Each gripper has two such jaws, which carry the fingers. Datum: the pivot axis, with the tip forward.
- Pivot: a 5.96 mm shaft between cheeks 22 mm apart. The jaw must be locked to the shaft, which has a flat-floored groove midway between the cheeks, 4.2 mm wide and 2.4 mm from its axis. The lock must be reachable from the open side of the housing.
- Drive: a pin with flats 4.5 mm across moves on a straight line 16 mm inward of the pivot, from 18.2 mm behind it (jaw 1° past parallel) to 15.9 mm in front (90° open). A 12 mm thick crosshead carries the pin's middle, and the pin turns freely in it. The crosshead's end lies 9.5 mm inward of the pivot. On each of its broad sides stands a guide key, whose near side is 29.5 mm inward of the pivot. The jaw has to go on after the pin is in place.
- Force along that line: 0.46 kN. Near parallel it should give close to 30 N m.
- Fingers: M6 screws at 20 and 40 mm, a 6 mm pin at 30 mm.
- 1,200 a year.

A small force must become a large torque, but only near parallel. The lever therefore has a straight slot at 79° that passes 12.6 mm beside the pivot. At parallel it is a wedge: at friction 0.12, 0.46 kN presses the slot with 460 / (cos 79° + 0.12 sin 79°) = 1.5 kN, at an arm of 19 mm. With friction in the slot this comes close to 30 N m.

The lever is a fork with a 12.6 mm gap round the crosshead, so both ends of the pin are loaded alike. The slot is open at its end, and the jaw slides along it onto the pin.

The finger arm is 15 x 21.9 mm. At 30 N m of grip the lever's fork sees about 65 MPa, so wear sets the material: 16MnCr5, milled, case-hardened and ground on sides, bores and slot. An M4 set screw locks the shaft. It leans 25° outward, so that a straight key reaches it.

The model, in CadQuery:

```python
"""Jaw."""

import math
import cadquery as cq

CLEAR = {2.5: 2.9, 6: 6.6}
EDGE = 0.3  # broken edges and lead-ins
LEAD = 0.5  # lead-in at the slot's mouth
PIVOT_D = 6
JAW_T, JAW_W, JAW_TIP, JAW_HEEL = 15, 21.9, 46.5, 8.5
FINGER_HOLES = [(-20, CLEAR[6]), (-30, 6), (-40, CLEAR[6])]  # two M6 screws and a pin 6 H7 hold a finger
SLOT_ANGLE, SLOT_OFFSET, SLOT_W, SLOT_START, SLOT_END = 79, 12.6, 4.53, 6.8, 23.5
PRONG_BACK, PRONG_FRONT, PRONG_NOSE, PRONG_TAPER = 5, 20, 17, 20  # the nose passes the crosshead's keys by 0.5
LEVER_KNEE, LEVER_FOOT, LEVER_R, LEVER_GAP, FORK_R = 3, -12, 6, 12.6, 0.5
HUB_BEVEL, BEVEL_ANGLE = 8.2, 45  # the fork's root clears the crosshead's end
SET_LEAN = 25
SET_SINK_D = 5
SET_SEAT = 8
SET_CLEAR = 11


def face_at(origin, normal):
    """The place of a hole's mouth, with z pointing out of the metal."""
    return cq.Workplane(cq.Plane(origin, normal=normal))


def on_lever(along, beside):
    """A point of the jaw, measured from the pivot along its slot and inward across it."""
    c, s = math.cos(math.radians(SLOT_ANGLE)), math.sin(math.radians(SLOT_ANGLE))
    return (-along * c - beside * s, along * s - beside * c)


JAW_OUTLINE = [
    (JAW_T / 2, JAW_HEEL, 0),
    (JAW_T / 2, -JAW_TIP, 0),
    (-JAW_T / 2, -JAW_TIP, 0),
    (-JAW_T / 2, LEVER_FOOT, LEVER_R),
    (*on_lever(LEVER_KNEE, PRONG_FRONT), LEVER_R),
    (*on_lever(PRONG_TAPER, PRONG_FRONT), LEVER_R),
    (*on_lever(SLOT_END, PRONG_NOSE), 0),
    (*on_lever(SLOT_END, PRONG_BACK), 1.5),
    (0, JAW_HEEL, LEVER_R),
]

outline = cq.Wire.makePolygon([cq.Vector(x, y, 0) for x, y, _ in reversed(JAW_OUTLINE)], close=True)
for x, y, radius in JAW_OUTLINE:
    if radius:
        corner = min(outline.Vertices(), key=lambda v: (v.Center() - cq.Vector(x, y, 0)).Length)
        outline = outline.fillet2D(radius, [corner])

jaw = (
    cq.Workplane("XY")
    .add(outline)
    .toPending()
    .extrude(JAW_W / 2, both=True)
    .faces("<Z or >Z")
    .edges()
    .chamfer(EDGE)
)

# The lever is forked round the crosshead
for angle, root in ((0, JAW_HEEL), (BEVEL_ANGLE, HUB_BEVEL), (90, JAW_T / 2)):
    gap = (
        cq.Workplane("XY")
        .box(2 * JAW_TIP, JAW_TIP, LEVER_GAP)
        .edges("|X")
        .fillet(FORK_R)
        .translate((0, root + JAW_TIP / 2, 0))
        .rotate((0, 0, 0), (0, 0, 1), angle)
    )
    jaw = jaw.cut(gap)

# Open slot for the drive pin: a wedge near closure, a short lever in mid swing
slot = (
    cq.Workplane("XY")
    .pushPoints([on_lever(SLOT_END, SLOT_OFFSET)])
    .slot2D(2 * (SLOT_END - SLOT_START) + SLOT_W, SLOT_W, -SLOT_ANGLE)
    .extrude(JAW_W, both=True)
)
mouth = (
    cq.Workplane("XY")
    .polyline([on_lever(along, SLOT_OFFSET + beside) for along, beside in (
        (SLOT_END - SLOT_W / 2 - LEAD, 0), (SLOT_END + 1, -SLOT_W / 2 - LEAD - 1), (SLOT_END + 1, SLOT_W / 2 + LEAD + 1))])
    .close()
    .extrude(JAW_W, both=True)
)
jaw = jaw.cut(slot).cut(mouth)

for way in (-1, 1):
    jaw = jaw.copyWorkplane(face_at((0, 0, way * JAW_W / 2), (0, 0, way))).cskHole(
        PIVOT_D, PIVOT_D + 2 * EDGE, 90, JAW_W / 2
    )
for y, d in FINGER_HOLES:
    jaw = jaw.copyWorkplane(face_at((-JAW_T / 2, y, 0), (-1, 0, 0))).cskHole(d, d + 2 * EDGE, 90, JAW_T)

lean = (math.sin(math.radians(SET_LEAN)), math.cos(math.radians(SET_LEAN)), 0)
jaw = jaw.copyWorkplane(face_at((SET_CLEAR * lean[0], SET_CLEAR * lean[1], 0), lean)).cboreHole(
    4, SET_SINK_D, SET_CLEAR - SET_SEAT, SET_CLEAR
)

result = jaw
```
